This part joins the stem of a hand-cranked vacuum valve to its steel drive screw, and its end faces are the stops for both ends of the 30 mm stroke. Measured from the bellows' cap, on which it lands when shut, the stem's M16 x 1 end then stands 7 mm out and a 23 mm collar on the left-handed 10 x 2 mm screw is 50 mm away; a fixed 4 mm rod parallel to the axis and 15 mm from it must keep the part from turning, all inside a 38.3 mm bore. The fitter has to set the shut position in steps below 0.2 mm; sealing takes an estimated 1.5 kN, and 5 N m at the crank puts about 6 kN on the shut stop. It works greased, in air, and 40 are needed a year.

With 50 mm between cap and collar and a stroke of 30, the nut is 20 mm long. The first 8 mm are threaded M16 x 1 for the stem, ending in a relief for the tool; the other 12 mm hold six turns of the screw's thread. With about 1 mm of flank they offer some 170 mm², so at the shut stop 6 kN presses with 35 MPa. Phosphor bronze bears that and does not gall on the steel screw. Both threads are turned in one chucking, or the screw would push the stem sideways.

Six holes of 4.2 mm lie on a 15 mm radius, and the rod goes through one of them. Turning the nut on the stem from one hole to the next shifts it by 1/6 = 0.17 mm, which sets the shut stop without shims, and the rod then locks it. The holes begin 12.9 mm from the axis, outside the collar's 11.5, so they take nothing from that stop face.

The outside is 37 mm, clear of the bore by 0.65 mm all round.

CAD program (build123d, mm):

```python
"""Drive nut. Both stops of the valve. Each further hole for the guide rod sets the stem by a sixth of its thread's pitch."""

from math import cos, radians, sin
from build123d import *

EDGE = 0.5
PLAY = 0.2  # of the guide rod in its hole, on the diameter
SCREW_D = 10
STEM_D = 16
STEM_THREAD = 8
NUT_D = 37
NUT_L = 20
GUIDE_R = 15
GUIDE_D = 4
NUT_SETTINGS = 6
RELIEF_W = 2


def rounds(d, start, end, at=((0, 0),), plane=Plane.XY, mode=Mode.ADD):
    """Round bosses along the plane's normal."""
    with BuildSketch(plane.offset(start)) as sketch:
        with Locations(*at):
            Circle(d / 2)
    extrude(sketch.sketch, end - start, dir=plane.z_dir, mode=mode)


def holes(d, start, end, at=((0, 0),), plane=Plane.XY):
    rounds(d, start, end, at, plane, Mode.SUBTRACT)


def polar(r, angle):
    return r * cos(radians(angle)), r * sin(radians(angle))


GUIDE_PLACES = [polar(GUIDE_R, 90 + k * 360 / NUT_SETTINGS) for k in range(NUT_SETTINGS)]

with BuildPart() as part:
    rounds(NUT_D, 0, NUT_L)
    chamfer(part.edges().filter_by(GeomType.CIRCLE), EDGE)
    holes(SCREW_D, 0, NUT_L)
    holes(STEM_D, 0, STEM_THREAD)
    holes(STEM_D + 0.3, STEM_THREAD - RELIEF_W, STEM_THREAD)
    holes(GUIDE_D + PLAY, 0, NUT_L, GUIDE_PLACES)

result = part.part
```
